A pair of greased gears runs in a chamber in the side of a robot's wrist, behind a screwed cover. Grease must stay in; water and dust must stay out.

- Joint faces: both milled flat. Their outline is a slot shape with two centres 88 mm apart and ends of 60 mm radius.
- The chamber's opening has the same centres and ends of 49 mm radius.
- Eight M5 screws, four round each end on a radius of 54.5 mm, at 0, 60, 120 and 180° of the outer half circle.
- Tightened, the faces stand 1.2 mm apart.
- 0 to 40 °C, lithium grease, splashes.
- The cover is removed for gear service.
- Annual quantity: 600.

The land between chamber and outside is only 11 mm wide, and the screws run down its middle. That makes the holes the critical detail. I cut them at Ø5.2, close on the M5 screws, which leaves 2.9 mm of rubber on each side. A looser hole would eat into the only barrier at those points.

Nitrile suits the grease. It is cut from 1.5 mm sheet, which the cover squeezes to 1.2, a fifth of its thickness. The straight sides have 88 mm between screws, the longest span, so a soft gasket is safer there than a thin hard one that needs even pressure.

The opening follows the chamber's edge, so no loose lip reaches in toward the gears. A steel-rule die cuts outline, opening and holes in one stroke, and they stay true to each other.

The part in build123d (millimetres):

```python
"""Cover gasket."""

import math
from bisect import bisect
from itertools import accumulate
from typing import NamedTuple
from build123d import *

FLOOR = Location()
DRAFT = 1.5
SHEET, BEND_R = 5, 5
PITCH = {3: 0.5, 4: 0.7, 5: 0.8, 6: 1, 8: 1.25, 10: 1.5, 12: 1.75, 16: 2, 20: 2.5}
GASKET_T, GASKET_GAP = 1.5, 1.2  # flat gaskets as cut, and as the screws draw them down
WRIST_MODULE = 2
WRIST_GEAR_TEETH = 44
TRANSFER_DROP = WRIST_MODULE * WRIST_GEAR_TEETH
CHEEK_R = 60
CHEEK_Y = (55, 95)
CHAMBER_R = 49
COVER_SCREW_R = 54.5
WAY = {"+X": (1, 0, 0), "-X": (-1, 0, 0), "+Y": (0, 1, 0), "-Y": (0, -1, 0), "+Z": (0, 0, 1), "-Z": (0, 0, -1)}


def facing(side, at=(0, 0, 0), x=None):
    """A plane through at that looks toward side."""
    return Plane(origin=at, x_dir=WAY[x or ("+Y" if side[1] == "X" else "+X")], z_dir=WAY[side])


def on(side, level, points):
    """Points (y, z), (x, z) or (x, y) on the face that lies at level across side."""
    return [{"X": (level, u, v), "Y": (u, level, v), "Z": (u, v, level)}[side[1]] for u, v in points]


def polar(r, angles, centre=(0, 0)):
    return [(centre[0] + r * math.cos(math.radians(a)), centre[1] + r * math.sin(math.radians(a))) for a in angles]


def oblong(u0, u1, v0, v1, r=0):
    return [(u0, v0, r), (u1, v0, r), (u1, v1, r), (u0, v1, r)]


def outline(points):
    """A face in XY through corners (x, y) or (x, y, radius)."""
    clockwise = sum(a[0] * b[1] - a[1] * b[0] for a, b in zip(points, [*points[1:], points[0]])) < 0
    points = points[::-1] if clockwise else points
    corners, runs = [Vector(p[0], p[1]) for p in points], []
    for k, (p, here) in enumerate(zip(points, corners)):
        a, b = (corners[k - 1] - here).normalized(), (corners[(k + 1) % len(corners)] - here).normalized()
        r, half = p[2] if len(p) > 2 else 0, math.radians(a.get_angle(b)) / 2
        runs.append([here + a * (r / math.tan(half)), here + (a + b).normalized() * (r / math.sin(half) - r), here + b * (r / math.tan(half))] if r else [here])
    edges = []
    for run, following in zip(runs, runs[1:] + runs[:1]):
        edges += [Edge.make_three_point_arc(*run)] if len(run) > 1 else []
        edges += [Edge.make_line(run[-1], following[0])] if (run[-1] - following[0]).length > 1e-6 else []
    return Face(Wire(edges))


def disc(d, centre=(0, 0)):
    return Face(Wire.make_circle(d / 2, Plane(origin=centre)))


def turned(section, side="+Z", at=(0, 0, 0)):
    """A section of (radius, height) or (radius, height, fillet), revolved about side through at."""
    return facing(side, at).location * Solid.revolve(Plane.XZ * outline(section), 360, Axis.Z)


def toward_viewer(level):
    """Sketch plane (x, z) that looks toward -y."""
    return facing("-Y", (0, level, 0))


class Holes(NamedTuple):
    """Holes from side, their mouths at level. kind: "drill", "ream" or "tap"; sink: counterbore (d, depth); above: metal over the mouth."""
    name: str
    side: str
    level: float
    points: list
    d: float
    depth: float
    kind: str = "drill"
    through: bool = False
    sink: tuple = ()
    above: float = 0
    pitch: float = 0
    frame: Location = FLOOR  # slants them
    point: float = 0  # the drill's cone, where it shows

    @property
    def lead(self):
        return self.pitch or PITCH[self.d]

    @property
    def core(self):
        return round((self.d - self.lead) * 10 + 0.01) / 10

    @property
    def drilled(self):
        return self.depth + (0 if self.through or self.kind == "drill" else 1 if self.kind == "ream" else 1.5 * self.lead + 0.5)

    def solids(self):
        top, section = self.above + 0.2, [(0, -self.drilled - self.point)]
        if self.drilled > self.depth:
            r = self.core / 2 if self.kind == "tap" else self.d / 2 - 0.1
            section += [(r, -self.drilled), (r, -self.depth)]
        section += [(self.d / 2, -self.depth)]
        section += [(self.d / 2, -self.sink[1]), (self.sink[0] / 2, -self.sink[1]), (self.sink[0] / 2, top)] if self.sink else [(self.d / 2, top)]
        return [self.frame * turned([*dict.fromkeys(section), (0, top)], self.side, p) for p in on(self.side, self.level, self.points)]

    def threads(self):
        mouths = [Vector(p) for p in on(self.side, self.level, self.points)]
        return [{"male": False, "d": self.d, "pitch": self.lead, "from": list(p), "to": list(p - Vector(WAY[self.side]) * self.depth)} for p in mouths]


def machine(cuts):
    """Takes the features off the part that is being built."""
    for cut in cuts:
        add(cut.solids(), mode=Mode.SUBTRACT, clean=False)


def section(x, y0, y1, z0, z1, n, mid):
    """The outline across X at x. n: 2 an ellipse, 6 nearly square. Both halves lean in from mid by the draft."""
    y, half, edges = (y0 + y1) / 2, (y1 - y0) / 2, []
    for high in (z1 - mid, z0 - mid):
        lean = math.tan(math.radians(DRAFT)) * abs(high)
        turns = [k * math.pi / 400 for k in range(401)]
        rise = [abs(math.sin(t)) ** (2 / n) if 0 < k < 400 else 0 for k, t in enumerate(turns)]
        fine = [Vector(x, y + (half - lean * r) * math.copysign(abs(math.cos(t)) ** (2 / n), math.cos(t)), mid + high * r) for t, r in zip(turns, rise)]
        run = [0, *accumulate((b - a).length for a, b in zip(fine, fine[1:]))]
        spots = [(bisect(run, s := run[-1] * k / 16) - 1, s) for k in range(1, 16)]
        points = [fine[0], *(fine[i] + (fine[i + 1] - fine[i]) * ((s - run[i]) / (run[i + 1] - run[i])) for i, s in spots), fine[-1]]
        ways = [Vector(0, -lean, way * high).normalized() * (run[-1] / 16) for way in (1, -1)]
        edges.append(Edge.make_spline(points, ways, parameters=list(range(17)), scale=False))
    return Wire(edges)


class Sheet:
    """Sheet with parallel bends. path: corners (along, up) or (along, up, radius) of its underside in plane's x and z, the first leg lying flat.
    A place on it is (leg, along, across): along is the path's own coordinate on a level or upright leg, and the distance from its start on a slanted one."""

    def __init__(self, plane, path, span=(0, 0), t=SHEET):
        self.plane, self.path, self.span, self.t = plane, path, span, t
        self.headings = [math.degrees(math.atan2(b[1] - a[1], b[0] - a[0])) for a, b in zip(path, path[1:])]
        self.starts, self.bends = [path[0][0]], []
        for k, (before, after) in enumerate(zip(self.headings, self.headings[1:]), 1):
            angle, r = (after - before + 180) % 360 - 180, path[k][2] if len(path[k]) > 2 else min(t, BEND_R)
            factor = 0.38 if r <= t else 0.43 if r <= 3 * t else 0.5
            setback, allowance = (r + t * (angle > 0)) * math.tan(math.radians(abs(angle)) / 2), math.radians(abs(angle)) * (r + factor * t)
            begin = self.starts[-1] + math.dist(path[k - 1][:2], path[k][:2]) - setback
            self.bends.append((begin, allowance, angle, r, factor))
            self.starts.append(begin + allowance - setback)

    def spot(self, leg, along, across, *more):
        heading, start = round(self.headings[leg], 6), self.path[leg]
        run = {0: along - start[0], 180: start[0] - along, 90: along - start[1], -90: start[1] - along}.get(heading, along)
        return (self.starts[leg] + run, across, *more)

    def cut(self, edge, holes=(), windows=(), taps=()):
        """Sets the blank: its edge, round holes (leg, along, across, d), windows (lists of corners) and tapped holes on level legs."""
        self.edge, self.holes, self.taps = ([self.spot(*p) for p in places] for places in (edge, holes, taps))
        self.windows = [[self.spot(*p) for p in window] for window in windows]
        return self

    def tapped(self):
        """Its tapped holes, as they lie after bending."""
        side, groups = next(s for s, v in WAY.items() if self.plane.z_dir == Vector(v)), []
        for x, y, d in self.taps:
            mouth = list((self.places()[sum(x > bend[0] for bend in self.bends)] * Pos(x, y, self.t)).position)
            groups.append(Holes("threads", side, mouth.pop("XYZ".index(side[1])), [mouth], d, self.t, "tap", True))
        return groups

    def blank(self, taps=True):
        openings = [disc(d, (x, y)) for x, y, d in self.holes + self.taps * taps] + [outline(w) for w in self.windows]
        return outline(self.edge).cut(*openings) if openings else outline(self.edge)

    def places(self):
        """Where each leg of the blank comes to lie."""
        places = [self.plane.location]
        for begin, allowance, angle, r, _ in self.bends:
            z = self.t + r if angle > 0 else -r
            places.append(places[-1] * Pos(begin, 0, z) * Rot(0, -angle, 0) * Pos(-begin - allowance, 0, -z))
        return places

    def solids(self):
        zones = [outline(oblong(begin, begin + allowance, self.span[0] - 0.5, self.span[1] + 0.5)) for begin, allowance, *_ in self.bends]
        legs, places, solids = (self.blank().cut(*zones) if zones else self.blank()).faces(), self.places(), []
        seeds = [self.bends[0][0] - 0.3, *(begin + allowance + 0.3 for begin, allowance, *_ in self.bends)] if zones else [0]
        for seed, place in zip(seeds, places):
            solids.append(place * Solid.extrude(min(legs, key=lambda leg: leg.distance_to((seed, sum(self.span) / 2, 0))), (0, 0, self.t)))
        for (begin, _, angle, r, _), place in zip(self.bends, places):
            cross = Plane.YZ.offset(begin) * outline(oblong(*self.span, 0, self.t))
            solids.append(place * Solid.revolve(cross, abs(angle), Axis((begin, 0, self.t + r if angle > 0 else -r), (0, -angle, 0))))
        return solids


CROSS_SHAFTS = [(0, 0), (0, -TRANSFER_DROP)]
COVER_POINTS = [*polar(COVER_SCREW_R, (0, 60, 120, 180)), *polar(COVER_SCREW_R, (180, 240, 300, 360), CROSS_SHAFTS[1])]


def cheek_outline(r):
    return oblong(-r, r, -TRANSFER_DROP - r, r, r)


COVER_Y = CHEEK_Y[1] + GASKET_GAP


def flat_plate(plane, edge, holes=(), windows=(), taps=(), t=SHEET):
    lay = lambda places: [(0, *p) for p in places]
    return Sheet(plane, [(0, 0), (1, 0)], t=t).cut(lay(edge), lay(holes), [lay(w) for w in windows], lay(taps))


def sized(points, d):
    return [(*p, d) for p in points]


SQUEEZE = (GASKET_T - GASKET_GAP) / 2  # on each face
COVER_GASKET = flat_plate(toward_viewer(COVER_Y + SQUEEZE), cheek_outline(CHEEK_R), sized(COVER_POINTS, 5.2), [cheek_outline(CHAMBER_R)], t=GASKET_T)


def along(place, *heights):
    return [place * Pos(0, 0, z) for z in heights]


sheet = COVER_GASKET
cuts = ()

with BuildPart() as piece:
    add(sheet.solids())
    machine(cuts)

result = piece.part
```
